A thumb presses this catch 3.5 mm down to free the rear bin of a floor robot. Datum: body centre on the floor, y rearwards, in mm. It slides in the bin's shaft, 42 wide, from y 149.4 to the rear wall and z 20 to 63, widening upwards by 0.6° a side. The rear wall, outer radius 167.4, has an opening 35.8 wide from z 32 up. In the body, a strike faces forwards at y 156.3 above z 66, 52 wide, with tracks to it at x ±20; the deck is at z 72.7. Pushing the bin in must latch it. A 7 mm spring stands on the shaft's floor at (0, 157), round a 4.7 hole for the upward stop. The lid's latch hangs down to z 48 within x ±6, back to y 152; the rib that holds it stands on the shaft's front wall within x ±3.4, from z 20 to 54.5 and back to y 150.3. A full bin, jolted nose up, pulls with 30 N. 50,000 a year.

A thumb presses at the rear face while the hooks bear on the strike 11 mm further forward, so the catch tends to tip and jam. Two cheeks, 2.2 mm thick, therefore run in the shaft over 39 mm of height with 0.15 of play, and lean like its walls.

Each cheek ends in a hook that rises 2.3 mm above the strike's lower edge, so 3.5 mm of travel frees it with 1.2 to spare. The hooks' front slopes, and the tracks press them down as the bin goes in.

A 2 mm base joins the cheeks under the lid's latch. From it a 4.4 mm post runs down through spring and hole; a screw and washer below make the upward stop.

The button is 35 × 13 mm with three grip lines. It is up to 4.4 mm thick and may sink slightly. Moulded ABS matches the skin.

The model, in build123d:

```python
"""Bin catch. Its cheeks lean like the bin's chimney, which guides them over 39 mm; a hook on each stands against the shell's strike."""

from math import acos, atan2, cos, degrees, pi, radians, sin, sqrt, tan
from build123d import *

WALL = 2.0
DRAFT = 0.6
SMALL_PILOT = 1.75
LEFT, RIGHT = SIDES = (1, -1)
HEIGHT = 78
BAY_TOP = 66
BIN_R = 167.4
BIN_TOP = 63
CATCH_HALF, CATCH_Z, CATCH_TOP, CATCH_TRAVEL = 17.5, 35.5, 48.5, 3.5
GRIP_LINES = (8, 5.5, 3)
GRIP_Z = 44
GRIP_PITCH = 1.8
BIN_WALL = 2.6
BIN_FLOOR = 20
LATCH_Y = 150.1
CHIMNEY_HALF = 21
CHIMNEY_Y = 149.4
CATCH_POST_Y = 157
CATCH_PLAY = 0.15
CHEEK = 2.2
STRIKE_Y = 156.3


def polar(r, angle, centre=(0, 0)):
    return centre[0] + r * cos(radians(angle)), centre[1] + r * sin(radians(angle))


def lean(height, angle=DRAFT):
    return height * tan(radians(angle))


def circle(at, d):
    return [(*at, d / 2)]


def circles(points, d):
    return [circle(at, d) for at in points]


def rounded(points, radius=1.0):
    """A polygon with its corners rounded; a third figure in a point is that corner's own radius."""
    if sum(a[0] * b[1] - b[0] * a[1] for a, b in zip(points, points[1:] + points[:1])) < 0:
        points = points[::-1]
    arcs = []
    for before, corner, after in zip(points[-1:] + points[:-1], points, points[1:] + points[:1]):
        r, at = corner[2] if len(corner) > 2 else radius, Vector(corner[:2])
        back, on = (Vector(before[:2]) - at).normalized(), (Vector(after[:2]) - at).normalized()
        centre = at + (back + on).normalized() * (r / sin(acos(back.dot(on)) / 2))
        arcs.append((centre.X, centre.Y, r if on.cross(back).Z > 0 else -r))
    return arcs


def oblong(x0, x1, y0, y1, radius=1.0):
    return rounded([(x0, y0), (x1, y0), (x1, y1), (x0, y1)], radius)


def to_rim(points, rim, radius):
    """An outline through the points, from -x to +x, whose two ends run rearwards to the round rim."""
    (x0, _), (x1, _) = points[0][:2], points[-1][:2]
    arcs = rounded([(x0, 2 * rim), *points, (x1, 2 * rim)], radius)[1:-1]
    start, end = [(x, sqrt((rim - radius) ** 2 - x * x), radius) for x in (x0 + radius, x1 - radius)]
    return [start, *arcs, end, (0, 0, rim)]


def sketch(outline, grow=0):
    arcs = [(Vector(x, y), r + grow) for x, y, r in outline]
    if len(arcs) == 1:
        return Face(Wire.make_circle(arcs[0][1], Plane(arcs[0][0])))
    normals, edges = [], []
    for (a, ra), (b, rb) in zip(arcs, arcs[1:] + arcs[:1]):
        tilt = (ra - rb) / (b - a).length
        normals.append(atan2((b - a).Y, (b - a).X) - (acos(tilt) if abs(tilt) < 1 - 1e-9 else acos(round(tilt))))
    for k, (centre, r) in enumerate(arcs):
        start, end = normals[k - 1], normals[k]
        sweep = (end - start) % (2 * pi) if r > 0 else -((start - end) % (2 * pi))
        points = [centre + Vector(cos(a), sin(a)) * r for a in (start, start + sweep / 2, end)]
        following, radius = arcs[(k + 1) % len(arcs)]
        goal = following + Vector(cos(end), sin(end)) * radius
        edges.append(Edge.make_three_point_arc(*points))
        if (goal - points[2]).length > 1e-5:
            edges.append(Edge.make_line(points[2], goal))
    return Face(Wire(edges))


def polygon(points):
    return Face(Wire.make_polygon(points))


def prism(outline, start, end, draft=DRAFT, grow=0, on=Plane.XY):
    """The outline extruded from start, where it has its size, to end; it narrows by the draft on the way."""
    solid = Solid.extrude(sketch(outline, grow), (0, 0, end - start))
    if draft:
        sides = [face for face in solid.faces() if abs(face.normal_at().Z) < 0.5]
        solid = solid.draft(sides, Plane.XY, draft if end > start else -draft)
    return on.location * Pos(0, 0, start) * solid


def pad(outlines, start, end, draft=DRAFT, grow=0, on=Plane.XY, mode=Mode.ADD):
    add([prism(outline, start, end, draft, grow, on) for outline in outlines], mode=mode)


def pocket(outlines, start, end, draft=DRAFT, grow=0, on=Plane.XY):
    pad(outlines, start, end, draft, grow, on, Mode.SUBTRACT)


def holes(points, d, start, end, on=Plane.XY):
    pocket(circles(points, d), start, end, 0, on=on)


def slab(points, start, end, on=Plane.XY, mode=Mode.ADD):
    """A sharp-cornered polygon, extruded without draft."""
    extrude(on.offset(start) * polygon(points), end - start, dir=on.z_dir, mode=mode)


def ring(profile, at=(0, 0), arc=(0, 360)):
    """The profile of (radius, z) points revolved about an upright axis."""
    return Pos(*at) * Rot(0, 0, arc[0]) * Solid.revolve(Plane.XZ * polygon(profile), arc[1] - arc[0], Axis.Z)


def turned(profile, points=((0, 0),), arc=(0, 360), mode=Mode.ADD):
    add([ring(profile, at, arc) for at in points], mode=mode)


def facing(angle, centre=(0, 0)):
    """An upright plane through the centre that looks towards the angle."""
    return Plane((*centre, 0), x_dir=(*polar(1, angle + 90), 0), z_dir=(*polar(1, angle), 0))


ACROSS, REARWARD = Plane.YZ, facing(90)  # sketches in (y, z) extruded along x, and in (-x, z) extruded along y


def chimney():
    return to_rim([(-CHIMNEY_HALF, CHIMNEY_Y), (CHIMNEY_HALF, CHIMNEY_Y)], BIN_R - BIN_WALL + 0.1, 1)


def between_cheeks(end):
    """The room between the catch's cheeks, from its base up or down to end."""
    half = CHIMNEY_HALF - CATCH_PLAY - CHEEK + lean(CATCH_Z - BIN_FLOOR)
    return prism(oblong(-half, half, 100, 200), CATCH_Z + (WALL if end > CATCH_Z else 0), end, -DRAFT)


hook_top, foot = BAY_TOP + 2.3, BIN_FLOOR + CATCH_TRAVEL + 0.3
outer = CHIMNEY_HALF - CATCH_PLAY + lean(BIN_TOP - BIN_FLOOR)
front = CHIMNEY_Y + CATCH_PLAY - lean(BIN_TOP - BIN_FLOOR)
with BuildPart() as catch:
    # Cheeks with hooks, base, and the post for spring and stop screw
    pad([chimney()], foot, BIN_TOP, -DRAFT, grow=lean(foot - BIN_FLOOR) - CATCH_PLAY)
    add([between_cheeks(HEIGHT), between_cheeks(0)], mode=Mode.SUBTRACT)
    pocket([oblong(CHEEK - CHIMNEY_HALF + 0.3, CHIMNEY_HALF - CHEEK - 0.3, 140, LATCH_Y + 0.6, 0.5)], CATCH_Z, CATCH_Z + WALL, 0)
    pad([oblong(s * (outer - CHEEK + 0.05), s * (outer - 0.05), front + 0.05, STRIKE_Y + 0.05, 1) for s in SIDES], BIN_TOP, hook_top)
    slab([(front - 1, hook_top - 4.3), (STRIKE_Y - 1.4, hook_top), (front - 1, hook_top)], -25, 25, ACROSS, Mode.SUBTRACT)
    pad([circle((0, CATCH_POST_Y), 4.4)], CATCH_Z, BIN_FLOOR - WALL)
    holes([(0, CATCH_POST_Y)], SMALL_PILOT, BIN_FLOOR - WALL, BIN_FLOOR + 5)
    # The button, with round lower corners and three grip lines
    button = to_rim([(-CATCH_HALF, 163), (CATCH_HALF, 163)], BIN_R, 1)
    add(prism(button, CATCH_Z, CATCH_Z + WALL, 0) & prism(oblong(-CATCH_HALF - 0.1, CATCH_HALF + 0.1, CATCH_Z, HEIGHT, WALL), 160, 170, 0, on=REARWARD))
    pad([button], CATCH_Z + WALL, CATCH_TOP)
    for k, length in enumerate(GRIP_LINES):
        z, half = GRIP_Z - k * GRIP_PITCH, degrees(length / 2 / BIN_R)
        face = BIN_R - lean(z - CATCH_Z - WALL)
        turned([(face + 0.1, z - 0.6), (face - 0.2, z - 0.15), (face - 0.2, z + 0.15), (face + 0.1, z + 0.6)], arc=(90 - half, 90 + half), mode=Mode.SUBTRACT)

result = catch.part
```
